The electrical cabinet on our spraying robot has a removable back panel with a foam gasket, and must keep out spray to IP44. The cabinet's sides are folded in and give the gasket a flat seat left and right, but nothing supports it along the top and the bottom. This part fills that gap, once at each.

Measure from the middle of the cabinet's foot. The folded-in edges are 196 mm either side, and the seat must be flush with their outer face. The floor is 2 mm thick. The gasket's lower strip lies from 2.5 to 16.5 mm up, and is squeezed from 3 to 2 mm. The panel has 5.5 mm holes for M5 screws at 70 either side, 10 mm up; nobody can hold a nut inside. The top is the same, turned over, except that the floor ends flush with the seat and the roof runs out 8 mm past it. The cabinet is mild steel and painted. 240 a year.

What's missing is a flat face, so the part is a flat strip: 392 mm long, to fill the space between the folded edges exactly, and 16 high. Standing on the floor it reaches from 2 to 18 mm, so the gasket's strip lies on it with 1.5 mm to spare above.

I use 1.5 mm DC01 sheet. It is welded to floor or roof and to both side edges, ground flush where the gasket crosses the joint, and painted with the cabinet. A step there would be a leak. Along the roof the seam is run inside: outside, the bead would fill the corner under the overhang, where the gasket begins only 0.5 mm below the roof.

Since no one can reach behind, the screws go into M5 clinch nuts, pressed into two 6.4 mm holes at 70 either side, on the strip's middle line. That leaves 140 mm between them, short enough for a soft gasket. The strip is symmetrical both ways, so top and bottom are one laser-cut part with no folds.

CAD program (FreeCAD, mm):

```python
"""Back rail. With the cabinet's folded-in edges, two of these frame the back, so that its gasket bears all round.

Origin in the middle of the strip's outer face, which for the lower one is 10 mm above the cabinet's foot; z points into the cabinet.
"""

import FreeCAD as App
import Part
from FreeCAD import Vector

SKIN = 1.5
CLINCH_HOLE = 6.4
CABINET_W = 440
CABINET_RETURN = 24
BACK_RAIL = 16
BACK_RAIL_X = 70
SIDES = (-1, 1)

length = CABINET_W - 2 * CABINET_RETURN
rail = Part.makeBox(length, BACK_RAIL, SKIN, Vector(-length / 2, -BACK_RAIL / 2, 0))
holes = [Part.makeCylinder(CLINCH_HOLE / 2, SKIN + 2, Vector(s * BACK_RAIL_X, 0, -1)) for s in SIDES]

result = rail.cut(holes)
Part.show(result)
```
